- Stiffens a bent steel skirt that joins a sliding saddle's top plate to its slides below.
- Datum: the middle of the beam that the saddle rides on.
- The skirt is 8 mm thick. Its outer face stands 159 mm out, from 137 mm below the datum up to the datum. There it bends inward with a 28 mm radius, and it meets the top plate's underside 118 mm out and 108 mm up.
- The top plate reaches 140 mm out.
- Each rib serves about 135 mm of skirt. Bolt heads leave 27 mm free to each side of its middle.
- Load: a hood pressed on the rock tips the saddle, and bends the skirt at its knee with up to 270 N m per rib.
- The knee must not flex. 160 a year.

A bent sheet works like a hinge at its knee, so the need here is stiffness. A narrow plate on edge, following the skirt's outside, gives it with little weight.

I use 10 mm S355, 14 mm deep. With its 135 mm of skirt it raises the section's second moment from 5,760 to about 23,000 mm⁴, four times as stiff. The rib's outer edge then sees 270,000 / 1,376 = 196 MPa at worst, below the steel's 355 MPa yield.

The inner edge copies the skirt, bend included, so the weld has no gap to fill. The rib's top lies under the plate and ends 5 mm inside its edge, which leaves room for a weld there. Its foot stops 12 mm above the skirt's lower edge and slopes off, so the stiffness does not end abruptly.

Laser cutting makes the curved edge at no extra cost.

The part in CadQuery (millimetres):

```python
"""Saddle rib."""

import math
import cadquery as cq

BEAM_Z = 965
APEX_Z = 80
SLIDE_H = 56
UPPER_SEAT = BEAM_Z + APEX_Z + SLIDE_H / 2
SKIRT_T = 8
SKIRT_BEND = 20
SKIRT_X = 151
SKIRT_BOTTOM = 828
SKIRT_PATH = [(SKIRT_X + SKIRT_T / 2, SKIRT_BOTTOM - BEAM_Z), (SKIRT_X + SKIRT_T / 2, 0), (114, UPPER_SEAT - BEAM_Z - 1.5)]
RIB_T = 10


def make_saddle_rib():
    # corners of the skirt's outer face
    start, bend, end = SKIRT_PATH
    lean = math.atan2(bend[0] - end[0], end[1] - bend[1])
    foot = (start[0] + SKIRT_T / 2, start[1])
    knee = (bend[0] + SKIRT_T / 2, bend[1] + SKIRT_T / 2 * math.tan(lean / 2))
    top = (end[0] + SKIRT_T / 2 * math.cos(lean), end[1] + SKIRT_T / 2 * math.sin(lean))

    toe = (foot[0] + 14, foot[1] + 30)
    back = (knee[0] + 14, knee[1] + 3)
    seat = UPPER_SEAT - BEAM_Z
    part = (
        cq.Workplane("XY")
        .polyline([(foot[0], foot[1] + 12), toe, back, (top[0] + 17, seat), (top[0] + 0.1, seat), knee])
        .close()
        .extrude(RIB_T)
    )
    for corner, radius in ((toe, 5), (back, 40), (knee, SKIRT_BEND + SKIRT_T)):
        part = part.edges("|Z").edges(cq.selectors.NearestToPointSelector((*corner, RIB_T / 2))).fillet(radius)
    return part


result = make_saddle_rib()
```
